- Job: carries the pin of a 24-tooth gear, in the bridge of a small ball collecting rover. The pin turns with the gear.
- Datum: u runs along the row from the rover's middle; v runs from the face of the plate it stands on.
- Below: studs at u = 4 and 12 mm, 4.88 mm across and 1.7 mm high.
- Above: a plate at v = 9.6 mm, with sockets for studs of the same size at the same u.
- Gear axis: u = 12, v = 5.8 mm, square to u and v.
- The pin snaps in by hand. It is 4.8 mm across, with a collar of 5.9 x 0.8 mm at the near face and a 5.5 mm barb 7.0 to 7.8 mm inside that face.
- Neighbours stand at u = 0 and u = 16 mm. A mirrored copy serves the other side.
- Load: 25 N sideways on the pin, 4 mm outside the face.
- Dry indoor use, taken apart by hand. Two a year.

The gear axis lies in line with a stud, where a common beam with holes between its studs has none. This beam has a hole under each of its two studs, at 4 mm either side of its middle. Only one hole is used, but the piece then fits both sides of the rover either way round.

Two pieces do not pay for a mould, so they are printed in resin with the studs up. The holes are reamed to 4.9 mm. Each end has a counterbore of 6.2 x 0.8 mm, one for the pin's collar and one where its barb springs out. The beam is 7.8 mm wide to suit that length.

A 6.8 mm sleeve hangs from the roof round each hole and ties the side walls together against the 25 N. It ends 2.4 mm above the base, clear of the 1.7 mm studs. There is no post between the studs below, as it would reach into the holes, so the 1.5 mm outer walls do the gripping.

The part in CadQuery (millimetres):

```python
"""Twin hole beam: u along X and v along Z, origin in the middle of the underside, at u = 8 and v = 0."""

import cadquery as cq

PITCH = 8.0
BRICK = 9.6
GAP = 0.2  # between neighbours
WIDTH = PITCH - GAP
GRIP = 0.08  # of the studs, which have no barb, as they must part by hand
SOCKET = 4.8
STUD_D, STUD_H, STUD_BORE, LEAD_IN = SOCKET + GRIP, 1.7, 3.0, 0.3
ROOF = 1.0
HOLE_D, HOLE_Z, COUNTERBORE_D, COUNTERBORE_H, SLEEVE_D = 4.9, 5.8, 6.2, 0.8, 6.8


def stud():
    return (
        cq.Workplane("XY")
        .circle(STUD_D / 2)
        .extrude(STUD_H)
        .faces(">Z")
        .edges()
        .chamfer(LEAD_IN)
        .faces(">Z")
        .workplane()
        .hole(STUD_BORE)
    )


def pin_hole():
    """The standard hole along Y, with a counterbore at each end."""
    counterbore = (
        cq.Workplane("XZ")
        .workplane(offset=WIDTH / 2 - COUNTERBORE_H)
        .circle(COUNTERBORE_D / 2)
        .extrude(COUNTERBORE_H + GAP)
    )
    return (
        cq.Workplane("XZ")
        .circle(HOLE_D / 2)
        .extrude(WIDTH / 2, both=True)
        .union(counterbore)
        .union(counterbore.mirror("XZ"))
    )


def underside(columns, depth):
    """The room under a brick, whose walls grip the studs."""
    return cq.Workplane("XY").rect((columns - 1) * PITCH + SOCKET, SOCKET).extrude(depth)


def outside(columns, height):
    return cq.Workplane("XY").rect(columns * PITCH - GAP, WIDTH).extrude(height)


def sleeve(top):
    """The wall round a cross hole, which hangs from the roof."""
    return (
        cq.Workplane("XZ")
        .moveTo(-SLEEVE_D / 2, HOLE_Z)
        .threePointArc((0, HOLE_Z - SLEEVE_D / 2), (SLEEVE_D / 2, HOLE_Z))
        .lineTo(SLEEVE_D / 2, top)
        .lineTo(-SLEEVE_D / 2, top)
        .close()
        .extrude(SOCKET / 2 + GAP, both=True)
    )


columns = 2

holes = [PITCH * (k - (columns - 1) / 2) for k in range(columns)]
top, wall, hole = stud(), sleeve(BRICK - ROOF / 2), pin_hole()

part = outside(columns, BRICK).cut(underside(columns, BRICK - ROOF))
for x in holes:
    part = (
        part.union(wall.translate((x, 0, 0)))
        .cut(hole.translate((x, 0, HOLE_Z)))
        .union(top.translate((x, 0, BRICK)))
    )

result = part
```
